This cover closes the belt drive on one side of a welding robot's forearm. It must take spatter and knocks and come off for belt service.

Origin: wrist axis; x forward, z up; height from the forearm's milled rim.
- Rim outline: half circle R57 about (−340, −48), level edges to x=−208, then straight edges to R54 about the origin. The rim is 7 wide, with a boss of about Ø13.5 round each thread.
- M4 threads at (−391, −48), (−323, 3), (−188.9, 7.1), (−34, 41.6), (47.5, 7.2), (−36, −57.9), (−176.6, −91.4), (−320, −99).
- Inside, a motor shaft at (−324.5, −60) ends at height 8. A Ø32 pulley on the wrist axis ends at 5.5, and the belt runs between them.

Keep it slim toward the wrist, which works between clamps. 300 a year.

Plastic would suffer from spatter, and a pressed sheet of this outline needs a tool that 300 a year won't repay. I sand cast it in A356 as a shallow dish with a 4 mm wall and 4° of draft. The rim is faced and the holes are drilled.

The dish is 16 mm high, so its inside lies at 12 and clears the motor shaft by 4 mm. From 15 mm behind the wrist axis the top slopes down at 8° to slim the nose. Over the pulley's front edge the inside is then still at 7.6, 2 mm clear of it.

The screws stand 6 mm in from the outline, over the narrow rim. Each has a Ø15 boss inside and a notch 10 mm wide, cut in from the edge. Seven notches go down to height 6, where the M4 heads lie below the surface. On the sloped nose a head at that height would stand about 3 mm proud, where a clamp can catch it, so the eighth notch goes down to height 2.5 and takes an M4 × 12 screw. Its head ends at 6.5, under a surface that is at 6.7 over the head's front edge.

The part in CadQuery (millimetres):

```python
"""Left cover. The wrist axis stands at x = 735, z = 0, and the forearm's milled rim at y = 72; height runs along +y."""

import math
import cadquery as cq


def polar(radius, angle, centre=(0, 0)):
    return centre[0] + radius * math.cos(math.radians(angle)), centre[1] + radius * math.sin(math.radians(angle))


J4_Z = 180  # from the elbow's axis up to the forearm's line; here it only sets how far the nose's cut reaches
J5_X = 735  # along that line to the wrist centre
CLEAR = {3: 3.4, 4: 4.5, 5: 5.5, 6: 6.6, 8: 9, 10: 11}
SIDE_Y = 72
SIDE_REAR, SIDE_KINK, SIDE_TIP = ((395, -48), 57), 527, 54
SIDE_COVER_Y, SIDE_COVER_WALL, SIDE_CREASE, SIDE_TAPER = 88, 4, 720, 8
SIDE_BOSS, SIDE_NOTCH, SIDE_SCREW_Y = 15, 10, 78
NOSE_SCREW_Y = 74.5  # sinks the head of the M4 x 12 on the sloped nose
J5_AT = (J5_X, 0)

# the screws stand 6 inside the outline, the notches' outer ends 6 outside it
SIDE_SCREWS = [(344, -48), (412, 3), (546.1, 7.1), (701, 41.6), (782.5, 7.2), (699, -57.9), (558.4, -91.4), (415, -99)]
SIDE_EDGE = [(332, -48), (412, 15), (543.5, 18.8), (698.4, 53.3), (794.3, 9), (701.8, -69.6), (561.2, -103), (415, -111)]


def side_outline(y, inset=0):
    """The outline of a beam and its cover: round at the rear, level to the kink, then rising to the wrist."""
    (x, z), rear = SIDE_REAR
    edges = []
    for side in (1, -1):
        dx, dz = J5_X - SIDE_KINK, -(z + side * rear)
        rise = math.atan2(dz, dx) + side * math.asin(SIDE_TIP / math.hypot(dx, dz))
        knee = (SIDE_KINK + side * inset * math.tan(rise / 2), z + side * (rear - inset))
        trim = 60 * math.tan(rise / 2)  # the knee is rounded with radius 60
        edges.append([
            (x, knee[1]),
            (knee[0] - trim, knee[1]),
            polar(trim, math.degrees(rise), knee),
            polar(SIDE_TIP - inset, math.degrees(rise) + side * 90, J5_AT),
        ])
    top, bottom = edges
    return (
        cq.Workplane("XZ", origin=(0, y, 0))
        .moveTo(*bottom[0])
        .lineTo(*bottom[1])
        .tangentArcPoint(bottom[2], relative=False)
        .lineTo(*bottom[3])
        .threePointArc((J5_X + SIDE_TIP - inset, 0), top[3])
        .lineTo(*top[2])
        .tangentArcPoint(top[1], relative=False)
        .lineTo(*top[0])
        .threePointArc((x - rear + inset, z), bottom[0])
        .close()
    )


def dish(inset, rim, top):
    """A cover's form; its nose slopes in from the crease."""
    drop = 100 * math.tan(math.radians(SIDE_TAPER))
    slope = (
        cq.Workplane("XY")
        .polyline([(SIDE_CREASE - 100, top + drop), (SIDE_CREASE + 100, top - drop), (SIDE_CREASE + 100, top + drop)])
        .close()
        .extrude(J4_Z, both=True)
    )
    return side_outline(rim, inset).extrude(rim - top, taper=4).faces(">Y").edges().fillet(2.5).cut(slope)


# the room inside, less the screw bosses
bosses = (
    cq.Workplane("XZ", origin=(0, SIDE_Y - 4, 0))
    .pushPoints(SIDE_SCREWS)
    .circle(SIDE_BOSS / 2)
    .extrude(SIDE_Y - 4 - SIDE_COVER_Y, taper=-2)
)
room = dish(SIDE_COVER_WALL, SIDE_Y - 3, SIDE_COVER_Y - SIDE_COVER_WALL).cut(bosses)

holes = (
    cq.Workplane("XZ", origin=(0, SIDE_Y, 0))
    .pushPoints(SIDE_SCREWS)
    .circle(CLEAR[4] / 2)
    .extrude(SIDE_Y - SIDE_COVER_Y)
)

cover = (
    dish(0, SIDE_Y - 2, SIDE_COVER_Y)
    .cut(room)
    .cut(side_outline(SIDE_Y, -10).extrude(4))
    .cut(holes)
)

for screw, edge in zip(SIDE_SCREWS, SIDE_EDGE):
    floor = NOSE_SCREW_Y if screw[0] > SIDE_CREASE else SIDE_SCREW_Y
    dx, dz = edge[0] - screw[0], edge[1] - screw[1]
    notch = (
        cq.Workplane("XZ", origin=(0, floor, 0))
        .center((screw[0] + edge[0]) / 2, (screw[1] + edge[1]) / 2)
        .slot2D(math.hypot(dx, dz) + SIDE_NOTCH, SIDE_NOTCH, math.degrees(math.atan2(dz, dx)))
        .extrude(floor - SIDE_COVER_Y - 1)
    )
    cover = cover.cut(notch)

result = cover
```
